An air cylinder's piston drives its tool plate through this link, with 804 N of push and 603 N of pull; separate guides take the side loads. Measured forward from the piston's front face, the retracted link leaves a collar (16.1 mm bore, seal for a 16 mm rod) at 41 mm and ends at 50.3 mm in a plate recess 16.2 mm wide and 0.8 mm deep, where an M8 bolt reaches 18 mm into it and is tightened to 21.6 N m while a spanner holds the link in the 8 mm gap behind the plate. The piston is 7.5 mm thick with a 10 mm hole and an internal O-ring, and an M6 countersunk bolt clamps it from behind, with its tip 4.1 mm ahead of the piston's front face; 4,000 a year.

Ground, chromed and polished C45 bar to f7 already has the surface that a rod seal needs, so only the ends are turned. At 16 mm there is room for the M8 bolt. A 12 mm bar would leave 1.5 mm of wall around its 9 mm clearance bore.

The rear spigot is 9.97 mm across and 7.2 mm long. It ends 0.3 mm inside the piston, so the M6 bolt clamps the piston against the shoulder and not against the spigot.

At the front the first 6 mm is drilled clear, so the M8 bolt can stretch, and 12 mm of it is in the thread. Flats 14 mm apart and 8 mm long take a spanner. They end in 30° ramps, so the seal slides over them unhurt. The section there is about 127 mm², and 804 N gives 6 MPa. The M8 bolt squeezes it far harder: 21.6 N m / (0.2 × 8 mm) is about 13.5 kN, which gives 106 MPa. That is about a third of C45's yield, 300 MPa or more.

The part in CadQuery (millimetres):

```python
"""Piston rod. z = 0 is the shoulder for the piston."""

import math
import cadquery as cq

STROKE = 25  # +1.5/0
BODY_L = 37.5 + STROKE
GAP = 8  # body to plate, retracted
LEAD = 0.5  # lead-in chamfers
BREAK = 0.3  # broken edges
BAR_UNDER = 0.03  # the rods are ground, hard chromed and polished bar, sold to f7
M8 = 8
M8_CORE = 6.8
M8_CLEAR = 9
M6 = 6
M6_CORE = 5
M6_CLEAR = 6.6
THREAD_MOUTH = 0.2  # chamfer beyond the major diameter
DRILL_PAST = 4  # a tap drill's full diameter beyond the thread
DRILL_ANGLE = 118
RING_EDGE = 2
RING_T = 1.5
COVER_T = 3.9  # head cover
COVER_Y = RING_EDGE + RING_T
SEAL_LEAD_ANGLE = 30  # wherever a seal is pushed over an edge
SEAL_LEAD_L = LEAD / math.tan(math.radians(SEAL_LEAD_ANGLE))
PLATE_Y = BODY_L + GAP
PILOT_DEPTH = 0.8
ROD_END_Y = PLATE_Y + PILOT_DEPTH
ROD_RELIEF_L = 6  # clear bore before the thread: it takes the bolt's run-out and lets the bolt stretch
ROD_THREAD_L = 23  # from the end face
BUMPER_T = 3
BUMPER_SUNK = 1.5
BUMPER_PROUD = BUMPER_T - BUMPER_SUNK
HOLDER_T = 4.6
HOLDER_Y = COVER_Y + COVER_T + BUMPER_PROUD
PISTON_T = 7.5
PISTON_Y = HOLDER_Y + HOLDER_T
ROD_D = 16
ROD_BAR = ROD_D - BAR_UNDER
SPIGOT_D, SPIGOT_PLAY, SPIGOT_L, SPIGOT_THREAD_L = 10, 0.03, 7.2, 15
SPIGOT_RELIEF_L = 3  # clear bore for the piston bolt's run-out
SHOULDER_Y = PISTON_Y + PISTON_T
ROD_L = ROD_END_Y - SHOULDER_Y
FLATS_AF, FLATS_L = 14, 8  # a standard spanner fits behind the plate


def point_length(d):
    """Length of a twist drill's point."""
    return d / 2 / math.tan(math.radians(DRILL_ANGLE / 2))


def tapped_hole(d, core, thread_l):
    """What a spot, a tap drill and a tap take away, down from z = 0."""
    depth = thread_l + DRILL_PAST
    return (
        cq.Workplane("XZ")
        .polyline([(0, 0), (0, -depth - point_length(core)), (core / 2, -depth), (core / 2, -thread_l), (d / 2, -thread_l),
                   (d / 2, -THREAD_MOUTH), (d / 2 + THREAD_MOUTH, 0)])
        .close()
        .revolve(360, (0, 0, 0), (0, 1, 0))
    )


def relieved_hole(d, core, thread_l, clear, relief_l):
    """A tapped hole whose mouth is drilled clear of the bolt, down from z = 0."""
    return (
        cq.Workplane("XZ")
        .polyline([(0, 0), (0, -relief_l - point_length(clear)), (clear / 2, -relief_l), (clear / 2, -THREAD_MOUTH),
                   (clear / 2 + THREAD_MOUTH, 0)])
        .close()
        .revolve(360, (0, 0, 0), (0, 1, 0))
        .union(tapped_hole(d, core, thread_l))
    )


r, spigot = ROD_BAR / 2, (SPIGOT_D - SPIGOT_PLAY) / 2
front_thread = relieved_hole(M8, M8_CORE, ROD_THREAD_L, M8_CLEAR, ROD_RELIEF_L)
rear_thread = relieved_hole(M6, M6_CORE, SPIGOT_THREAD_L, M6_CLEAR, SPIGOT_RELIEF_L)
ramp = (ROD_D - FLATS_AF) / 2 / math.tan(math.radians(SEAL_LEAD_ANGLE))
rod = (
    cq.Workplane("XZ")
    .polyline([(0, -SPIGOT_L), (spigot - LEAD, -SPIGOT_L), (spigot, SEAL_LEAD_L - SPIGOT_L), (spigot, 0),
               (r - BREAK, 0), (r, BREAK), (r, ROD_L - SEAL_LEAD_L), (r - LEAD, ROD_L), (0, ROD_L)])
    .close()
    .revolve(360, (0, 0, 0), (0, 1, 0))
)
# spanner flats, ramped so that the rod seal passes unhurt
flat = (
    cq.Workplane("XZ")
    .polyline([(FLATS_AF / 2, ROD_L), (FLATS_AF / 2, ROD_L - FLATS_L), (ROD_D / 2, ROD_L - FLATS_L - ramp), (ROD_D / 2, ROD_L)])
    .close()
    .extrude(ROD_D / 2, both=True)
)
result = (
    rod.cut(flat)
    .cut(flat.mirror("YZ"))
    .cut(front_thread.translate((0, 0, ROD_L)))
    .cut(rear_thread.rotate((0, 0, 0), (1, 0, 0), 180).translate((0, 0, -SPIGOT_L)))
)
```
